- Keeps pans and dishes from leaning out through the side wall of a dishwasher rack, halfway up.
- It is fixed to the outer faces of seven upright wire posts, 3.5 or 4 mm thick, whose outer faces lie in one plane.
- Post positions from the first: 0, 95, 116, 182, 280, 336 and 376 mm.
- The tub's wall is 10.5 mm outside that plane.
- The front wall's rails begin 23 mm before the first post; the rear wall's plane is 22 mm behind the last.
- A pan leaning on it pushes outward with up to 20 N, anywhere.
- Hot alkaline water; no bare metal.
- Two per rack, 400,000 a year.

The posts are in line, so a straight piece does the job: wire straightened from coil, cut, resistance welded to all seven posts and coated with them. The widest gap is 98 mm. With 20 N in its middle the wire sees at most 20 × 98 / 4 = 490 N mm, and S355 wire of 3 mm carries that at 185 MPa, about half its yield.

I cut it to 415 mm. It runs 20 mm past the first post and 19 mm past the last, which keeps the end welds well away from the cut ends and closes the wall toward the corners. A 0.6 mm chamfer at each end gives the coat an edge it can cover. With the coat it stands about 3 mm proud of the posts, so 7.5 mm remain to the tub.

The model, in FreeCAD:

```python
"""Middle side rail. It runs along y, rearward; the first post is at y = -152."""

import FreeCAD as App
import Part
from FreeCAD import Vector

THIN = 3.0
END_CHAMFER = 0.6  # lets the coat cover a cut end
SIDE_FRONT, SIDE_REAR = -172, 243

rail = Part.makeCylinder(
    THIN / 2, SIDE_REAR - SIDE_FRONT, Vector(0, SIDE_FRONT, 0), Vector(0, 1, 0)
)
end_edges = [e for e in rail.Edges if isinstance(e.Curve, Part.Circle)]
result = rail.makeChamfer(END_CHAMFER, end_edges)

Part.show(result)
```
